- Purpose: join the last reducer of a welding robot to any standard tool.
- Tool side: ISO 9409-1-40-4-M6, that is a 50 mm spigot, a 25 H7 recess, four M6 threads on a 40 mm circle and a 6 H7 pin hole on the same circle.
- Reducer side: a rotating output 46 mm across that stands 3 mm out of its fixed case. It has eight M3 threads on a 36 mm circle, the first at 22.5° from the tool's cross axis.
- The tool face lies 18 mm in front of the output's face.
- Load: 5 kg, centred 150 mm ahead and 100 mm to the side; 34 N m of torque at a hard start or stop.
- Tools are changed often, in dust and spatter.
- 300 a year.

Tools are bolted on and off this face for years, so its threads and pin hole should be steel. I turn it from C45 and leave it bright, with a film of oil against rust.

At the back, a lip 2 mm deep fits over the 46 mm output and centres the flange. The output stands out by 3 mm, so 1 mm stays free to the fixed case. Behind the 50 mm spigot the body grows to 54 mm, which gives that lip its wall.

The eight M3 screws go in from the front, with heads sunk 8 mm deep below the tool face. At about 3.3 kN each they hold 8 x 3,300 x 0.12 x 0.018 = 57 N m by friction, against 34.

Their circle lies only 2 mm inside that of the M6 threads. Turned by 22.5°, the holes miss each other by 1.7 mm. The M6 threads are 14 mm deep.

CAD program (OpenSCAD, mm):

```openscad
// Tool flange. The tool face lies on z = 0 and looks up; the reducer's output face lies on z = -18.

$fn = 96;
eps = 0.01;

HAND_L = 115;
CLEAR_M3 = 3.4;
SINK_M3 = 6;
LEAD = 0.5;

// A6 reducer: strain wave reducer, shaft unit 17
A6_GEAR_FACE = 35;
A6_GEAR_OUT = 46;
A6_GEAR_OUT_PCD = 36;
A6_GEAR_OUT_ANGLES = [for (k = [0:7]) 22.5 + 45 * k];
A6_SEAT = 62;

// ISO 9409-1-40-4-M6
FLANGE_D = 50;
FLANGE_PCD = 40;
FLANGE_RECESS = 25;
FLANGE_PIN = 6;
FLANGE_L = HAND_L - A6_SEAT - A6_GEAR_FACE;

function polar(r, angle) = [r * cos(angle), r * sin(angle)];

function ring(pcd, angles = [45:90:315]) = [for (a = angles) polar(pcd / 2, a)];

module drill(points, d, depth) {
    for (p = points)
        translate([p[0], p[1], -depth])
            cylinder(d = d, h = depth + eps);
}

// Corners (radius, z)
TOOL_FLANGE = [
    [0, -FLANGE_L],
    [A6_GEAR_OUT / 2, -FLANGE_L],
    [A6_GEAR_OUT / 2, -FLANGE_L - 1.5],
    [A6_GEAR_OUT / 2 + LEAD, -FLANGE_L - 2],
    [27, -FLANGE_L - 2],
    [27, -7],
    [FLANGE_D / 2, -7],
    [FLANGE_D / 2, -LEAD],
    [FLANGE_D / 2 - LEAD, 0],
    [FLANGE_RECESS / 2 + LEAD, 0],
    [FLANGE_RECESS / 2, -LEAD],
    [FLANGE_RECESS / 2, -6],
    [0, -6]
];

screws = ring(A6_GEAR_OUT_PCD, A6_GEAR_OUT_ANGLES);

module flange() {
    difference() {
        rotate_extrude() polygon(TOOL_FLANGE);
        drill(ring(FLANGE_PCD), 6, 14);
        drill([[0, FLANGE_PCD / 2]], FLANGE_PIN, 8);
        drill(screws, CLEAR_M3, FLANGE_L + eps);
        drill(screws, SINK_M3, 8);
    }
}

flange();
```
